This part is the cushion between the springs of a prosthetic foot and its outer skin. The skin, 2.5 mm thick but solid over the last 20 mm of the toes, is poured round it later, so it must fill the sole of a 250 mm left foot less that skin. x runs from the back of the heel, z up from the ground.

Three things rest in it:
- a heel leaf, 42 mm wide, with its underside at z 10.6 by x 9 and z 9.7 by x 18, then rising; 1,766 N at heel strike
- two pads, 20 × 17 mm, centred at x 187, 6.5 mm to the inner and 15 mm to the outer side, undersides at z 6.5; 1,670 N together
- the toe leaf's tip, which ends at x 220 between z 13 and 15.3; at x 213 it reaches 11 mm to the inner and 23 mm to the outer side, and its front corners are rounded by 8 mm on the inner and 14 mm on the outer side

The module mustn't creep forward, or its heel slips out of the cover, whose lip lies over the heel leaf's end as far as x 15, with its underside at z 13. Make 1,000 a year.

Each of the three seats wants its own depth of rubber, and between them material is only mass. The bed is cast in rubber, in a mould that parts through the widest line of its toe.

Under the heel leaf it is about 7 mm deep at the leaf's lowest point, with a pocket that follows the leaf's underside with 0.3 mm of play round its outline. Along the arch it thins to a lining with its top at z 5. At the ball it rises again, and each pad sits in a recess 1 mm deep. Below the pads' middles there is 2.8 mm of rubber on the inner and 3.5 mm on the outer side. But the sole curves up toward its inner edge, and under the inner pad's front inner corner only about 0.3 mm is left. The skin adds nearly 3 mm there, yet so thin a web can tear as the bed leaves the mould, so look at that corner on every casting.

The front closes over the toe leaf's tip from x 213 to form a slot. The slot's end wall stands 0.3 mm ahead of the tip and stops the module from creeping forward. The roof over the slot is an undercut, but rubber strips off the core there.

The part in build123d (millimetres):

```python
"""Sole bed."""

import functools
import math
from bisect import bisect
from build123d import *

FOOT_L = 250
SKIN = [
    (0, -32, 32, 0, 98, 25, 0, 0, 0.3, -0.2, 1.6, 2.8),
    (30, -34, 36, 0, 103, 24, 0, 0, 0.4, -0.2, 1.7, 2.9),
    (60, -34, 37, 1, 110, 24, 0, 0, 0.0, 0.0, 2.3, 2.9),
    (85, -33, 38, 1, 89, 24, 0, 0, -0.2, 0.3, 2.5, 2.7),
    (110, -33, 41, 1, 72, 22, 0, 0, -0.5, 0.4, 2.2, 2.7),
    (140, -34, 45, 1, 54, 18, 0, 2, -0.6, 0.2, 2.0, 3.0),
    (170, -31, 50, 0, 39, 15, 0, 4, -0.6, 0.0, 2.1, 3.3),
    (200, -25, 53, 1, 32, 15, -2, 2, -0.6, -0.1, 2.3, 3.2),
    (225, -20, 53, 4, 28, 17, -4, 0, -0.6, -0.4, 2.6, 2.8),
    (250, -18, 52, 7, 28, 18, -5, 0, -0.6, -0.6, 2.6, 2.6),
]
HEEL_PLAN, HEEL_ROUND, HEEL_LEAN = 36, 22, 10  # length of the heel's round end in plan and at the sole; forward lean of its back, degrees
TOES = [(0.33, 250, 6), (0.55, 244, 3), (0.73, 233, 3), (0.87, 220, 3), (1, 204, 7)]  # share of the width at its outer side, x of its tip, notch behind the next tip
TOE_ROUND, TOE_FLANK = 13, 72  # length of a toe's round tip; angle at which two toes meet
TOE_FAN_X, GROOVE_X, GROOVE_SHARE = 110, 178, 0.42  # the toe line starts to slant; grooves start; their depth as a share of the toe's upper half
WALL, TOE_SOLID = 2.5, 20  # thickness of the skin; length of its solid toes, behind which the bed ends
COLLAR = [(5, -5, 7), (8, -15, 7), (17, -24, 7), (32, -30, 7), (47, -34, 7), (62, -36, 7), (76, -34, 7), (88, -28, 7), (98, -17, 7), (101, -5, 7),
          (98, 8, 7), (91, 19, 6), (84, 26, 4.5), (72, 32, 6), (54, 35, 7), (32, 34, 7), (19, 23, 7), (9, 8, 7)]  # x, y of its edge, and the rim's width there
RIM = [(-20, 69), (20, 69), (48, 67.5), (62, 68), (84, 74), (104, 77), (140, 78)]  # x, z of the rim's top face
RIM_FALL = 0.03  # toward the outer side
RIM_T = 5
COLLAR_X, COLLAR_FROM_Z, COLLAR_ENDS = 55, 25, (100, 150)  # middle of the opening; the skin starts to rise toward the collar; it runs out over the instep
FLARE, FLARE_H, FLARE_ENDS_X = 3, 2, 125  # under the rim the skin sweeps out to a crisp edge, which blends into the instep
LIP_Z = 13
LIP_T = 5.5
BED_Z, ARCH_Z, HEEL_BED_X, BALL_BED_X = 6.5, 5, 32, 168  # seat of the pads; lining of the arch; the heel's cushion ends; the ball's begins
SLOT_X, SLOT_Z = 213, 16.5  # the toe spring's tip enters a slot, whose end keeps the heel under the lip
BED_PLAY = 0.3
SEAT_X, SEAT_Z, SLOPE = 64, 31, 15  # the keel's seat on the toe spring, and its fall toward the toes
SEAT = Pos(SEAT_X, 0, SEAT_Z) * Rot(0, SLOPE, 0)
TOE_SPRING_T, TOE_SIDES = 6.3, (-21, 25)  # at the keel; y of its flanks
TOE_UNDER = [(98, 10.5, 90), (172, 8.5, 200), (202, 8.5, 40), (222, 13.5, 0)]
TAIL_PLAN = [(-47.5, TOE_SIDES[0], 12), (-47.5, TOE_SIDES[1], 12)]
TOE_PLAN = [(112, TOE_SIDES[0], 100), (155, -9, 8), (155, TOE_SIDES[1], 14)]
HEEL_SPRING_T, HEEL_SIDES = 5.7, (-21, 21)
HEEL_CREST_AT = -15
HEEL_END_AT = 8
HEEL_UNDER = [(7, 10.8, 0), (24, 9, 25)]
HEEL_TIP_PLAN = [(-48, side, 18) for side in HEEL_SIDES]
PAD_L, PAD_W, PAD_T, PAD_R = 20, 17, 2, 4  # one under each half of the toe spring
PADS = [(187, -6.5), (187, 15)]
LEAVES_T = TOE_SPRING_T + HEEL_SPRING_T


def tan(degrees):
    return math.tan(math.radians(degrees))


def in_side_view(frame, x, z):
    """x, z of a place that is given in a tilted frame."""
    place = (frame * Pos(x, 0, z)).position
    return place.X, place.Z


def on_slope(along, under=0):
    """x, z of a place along the toe spring's slope, so far under its top face."""
    return in_side_view(SEAT, along, -under)


def outline(corners):
    """A face through corners (u, v, radius)."""
    face = Face(Wire.make_polygon([c[:2] for c in corners]))
    face = face if face.normal_at().Z > 0 else -face
    for u, v, radius in corners:
        if radius:
            face = face.fillet_2d(radius, [face.vertices().sort_by_distance((u, v, 0))[0]])
    return face


def ease(start, end, x):
    t = min(max((x - start) / (end - start), 0), 1)
    return t * t * (3 - 2 * t)


def quarter_round(t):
    return math.sqrt(1 - (1 - min(t, 1)) ** 2)


def between(rows, x):
    """The row at x, on smooth curves through the given rows."""
    k = min(max(bisect([row[0] for row in rows], x) - 1, 0), len(rows) - 2)
    before, a, b, after = rows[max(k - 1, 0)], rows[k], rows[k + 1], rows[min(k + 2, len(rows) - 1)]
    step, t = b[0] - a[0], (x - a[0]) / (b[0] - a[0])
    return [p + (q - p) * t * t * (3 - 2 * t) + step * t * (1 - t) * ((1 - t) * (q - o) / (b[0] - before[0]) - t * (r - p) / (after[0] - a[0]))
            for o, p, q, r in zip(before[1:], a[1:], b[1:], after[1:])]


@functools.cache
def toe_lines(sculpted):
    """The skin's lengthwise lines as they cross the toes: angle round the section, how far the line through the toe tips lies back there,
    how far the toe's own outline lies behind that, and how deep in a groove the line runs (0 to 1). The room inside has no single toes."""
    lean, full = SKIN[-1][8], SKIN[-1][10]
    sides = [-1, *(2 * toe[0] - 1 for toe in TOES)]
    tips = [(-1, 0), *(((a + b) / 2, FOOT_L - toe[1]) for a, b, toe in zip(sides, sides[1:], TOES)), (1, FOOT_L - TOES[-1][1] + 5)]
    notches = [FOOT_L - 0.8 * TOE_ROUND, *(beside[1] - toe[2] for toe, beside in zip(TOES, [*TOES[1:], TOES[-1]]))]
    lines = []
    for k, (_, tip, _) in enumerate(TOES):
        for way in (-1, 1):
            free, drop = (k, way) in ((0, -1), (len(TOES) - 1, 1)), tip - notches[k + (way > 0)]
            reach, count = (math.pi / 2, 6 if k else 10) if free else (math.radians(TOE_FLANK), 5 if k else 8)
            count = count if sculpted else count // 2
            for j in range(count, 0, -1) if way < 0 else range(count + free):
                across, side = math.sin(reach * j / count) / math.sin(reach), (1 - math.cos(reach * j / count)) / (1 - math.cos(reach))
                v = (sides[k] + sides[k + 1] + way * across * (sides[k + 1] - sides[k])) / 2
                u = max(min((2 * v - lean) / (1 + math.sqrt(1 + lean * lean - 2 * lean * v)), 1), -1)
                turn = math.atan2((1 - abs(u) ** full) ** (1 / full), -u)
                line, blunt = between(tips, v)[0], drop if free else min(drop, TOE_ROUND / 2)
                own = FOOT_L - tip + blunt * side + (drop - blunt) * side**3 - line
                lines.append((turn, line, own, 0 if free else side) if sculpted else (turn, line, max(own, 0) * free, 0))
    return lines


def section(x, wall):
    """Points on the upper and the lower half of the section at x, each from the inner to the outer side. With a wall: of the room inside."""
    y0, y1, z0, z1, mid, fall, hollow, crest, arch, full_top, full_sole = between(SKIN, x)
    grooves, forefoot = GROOVE_SHARE * ease(GROOVE_X, FOOT_L - 8, x), ease(60, GROOVE_X, x)
    if wall:
        y0, y1, z0, z1 = y0 + wall, y1 - wall, z0 + wall, z1 - wall * math.hypot(1, between(SKIN, x + 1)[3] - z1)
        z1, z0 = z1 - (z1 - mid) * grooves, z0 + (mid - z0) * grooves / 4
    end = FOOT_L - TOE_SOLID * bool(wall)
    wide, low = quarter_round((x - wall) / (HEEL_PLAN - wall)), quarter_round((x - wall) / (HEEL_ROUND - wall))
    thick, tip = quarter_round((end - x) / (TOE_ROUND - 2 * wall)), max(1 - (end - x) / (1.7 * TOE_ROUND), 0) ** 1.4
    lines, halves = toe_lines(not wall), []
    for high, dip, lean, full, grooved in ((z1 - mid, hollow, crest, full_top, grooves), ((z0 - mid) * low, 0, arch, full_sole, grooves * 0.7 * ease(FOOT_L - 35, FOOT_L, x))):
        points = []
        for k, (turn, line, own, groove) in enumerate(lines):
            even = math.pi * k / (len(lines) - 1)
            turn = even + (turn - even) * forefoot if 0 < k < len(lines) - 1 else even
            reach = (abs(math.cos(turn)) ** full + abs(math.sin(turn)) ** full) ** (-1 / full)
            u, h = -reach * math.cos(turn), reach * math.sin(turn)
            v = u + lean * (1 - u * u) / 2
            z = mid + fall * v + (high - dip * (1 - v * v) ** 4) * h * thick * (1 - grooved * groove)
            back = line * ease(TOE_FAN_X, FOOT_L, x) + own * tip - (z - mid) * tan(HEEL_LEAN) * (1 - ease(0, 70, x))
            points.append((x - back, (y0 + y1) / 2 + (y1 - y0) / 2 * wide * v, z))
        halves.append(points)
    return halves


def stations(wall):
    """x of the lofted sections, closer together round the heel and the toe tips."""
    end, tip = FOOT_L - TOE_SOLID * bool(wall), TOE_ROUND - 2 * wall
    heel = [wall + (HEEL_PLAN - wall) * (1 - math.cos(math.radians(a))) for a in range(2, 91, 8)]
    toe = [end - tip * (1 - math.cos(math.radians(a))) for a in (90, 73, 57, 42, 28, 15, 3)]
    return heel + [heel[-1] + (toe[0] - heel[-1]) * k / 34 for k in range(1, 34)] + toe


def rim_z(x, y):
    return between(RIM, x)[0] - RIM_FALL * y


def polar(x, y):
    """Bearing and distance from the middle of the opening."""
    return math.degrees(math.atan2(y, x - COLLAR_X)), math.hypot(x - COLLAR_X, y)


def all_round(points):
    """An outline in plan as rows of bearing and distance."""
    return sorted((bearing + turn, far) for bearing, far in (polar(x, y) for x, y in points) for turn in (-360, 0, 360))


@functools.cache
def collar_rows():
    """Bearing, distance of the plain foot's skin at the rim's height, and how far the collar's edge lies outside it."""
    level = []
    for station in (0.1, 0.5, *range(1, COLLAR_ENDS[1], 2)):
        top = [(Vector(x, y), z - rim_z(x, y)) for x, y, z in section(station, 0)[0]]
        level += [tuple(a + (b - a) * (under / (under - over)))[:2] for (a, under), (b, over) in zip(top, top[1:]) if under * over < 0]
    edge = Edge.make_spline([(x, y) for x, y, _ in COLLAR], periodic=True)
    plain, collar = all_round(level), all_round(tuple(edge @ (k / 72))[:2] for k in range(72))
    return [(bearing, far := between(plain, bearing)[0], between(collar, bearing)[0] - far) for bearing in range(-195, 196, 15)]


def toward_collar(x, y, z, flared):
    """A point of the plain foot, drawn out so that the skin rises to the collar in one sweep."""
    bearing, far = polar(x, y)
    plain, gap = between(collar_rows(), bearing)
    rim = rim_z(x, y)
    rise = ease(COLLAR_FROM_Z, rim + RIM_T, z) / ease(COLLAR_FROM_Z, rim + RIM_T, rim)
    flare = FLARE * (1 - ease(COLLAR_X, FLARE_ENDS_X, x))
    out = ((gap - flare) * rise + flared * flare * (1 + math.tanh((z - rim) / (2 * FLARE_H)))) * (1 - ease(*COLLAR_ENDS, x)) / max(far, plain)
    return x + (x - COLLAR_X) * out, y + y * out, z


@functools.cache
def foot_body(wall=0.0):
    """The foot as one loft, up past the collar. With a wall: the room inside."""
    sections = [[Edge.make_spline([toward_collar(*point, not wall) for point in half], parameters=list(range(len(half)))) for half in section(x, wall)] for x in stations(wall)]
    sides = Shell.make_loft([Wire(halves) for halves in sections]).faces()
    heel = [Face.make_surface_from_curves(half.trim(0, 0.5), half.trim(0.5, 1).reversed()) for half in sections[0]]
    return Solid(Shell([*sides, *heel, Face.make_surface_from_curves(*sections[-1])])).fix()


def leaf_pocket(profile, plan):
    """The room of a leaf in its bed."""
    with BuildPart() as pocket:
        with BuildSketch(Plane.XZ):
            add(profile)
        extrude(amount=FOOT_L / 4, both=True)
        with BuildSketch(Plane(SEAT)):
            add(plan)
            offset(amount=BED_PLAY)
        extrude(amount=2 * SEAT_Z, both=True, mode=Mode.INTERSECT)
    return pocket.part


def under_bed():
    """All that lies under the sole bed's face. It cushions the heel spring, lines the arch, seats the pads, and takes the toe spring's tip in a slot."""
    floor, knee, tip = BED_Z + PAD_T / 2, TOE_UNDER[-2][:2], TOE_UNDER[-1][:2]
    heel_under = [*HEEL_UNDER, (*on_slope(HEEL_CREST_AT + 1, LEAVES_T), 0)]
    heel = leaf_pocket(outline([*heel_under, (HEEL_UNDER[0][0], heel_under[-1][1], 0)]), heel_plan())
    slot = leaf_pocket(outline([(*knee, 0), (*tip, 0), (tip[0], SLOT_Z, 0), (knee[0], SLOT_Z, 0)]), toe_plan())
    mouth = SLOT_X, knee[1] + (tip[1] - knee[1]) * (SLOT_X - knee[0]) / (tip[0] - knee[0])
    with BuildPart() as under:
        with BuildSketch(Plane.XZ):
            Polygon((-5, 0), (FOOT_L, 0), (FOOT_L, RIM[0][1]), (SLOT_X, RIM[0][1]), mouth, knee, (knee[0] - PAD_T, floor), (BALL_BED_X, floor), (BALL_BED_X - LIP_T, ARCH_Z),
                    (HEEL_BED_X + LIP_T, ARCH_Z), (HEEL_BED_X, LIP_Z), (-5, LIP_Z), align=None)
        extrude(amount=FOOT_L / 4, both=True)
        add([heel, slot], mode=Mode.SUBTRACT)
        with BuildSketch(Plane.XY.offset(BED_Z)):
            with Locations(PADS):
                RectangleRounded(PAD_L + 2 * BED_PLAY, PAD_W + 2 * BED_PLAY, PAD_R + BED_PLAY)
        extrude(amount=PAD_T, mode=Mode.SUBTRACT)
    return under.part


def toe_plan():
    return outline([*TOE_PLAN, *TAIL_PLAN[::-1]])


def heel_plan():
    return outline([*HEEL_TIP_PLAN, *((2 * HEEL_END_AT, side, 0) for side in HEEL_SIDES[::-1])])


inside, under = foot_body(WALL), under_bed()
with BuildPart() as bed:
    add(inside)
    add(under, mode=Mode.INTERSECT)

result = bed.part
```
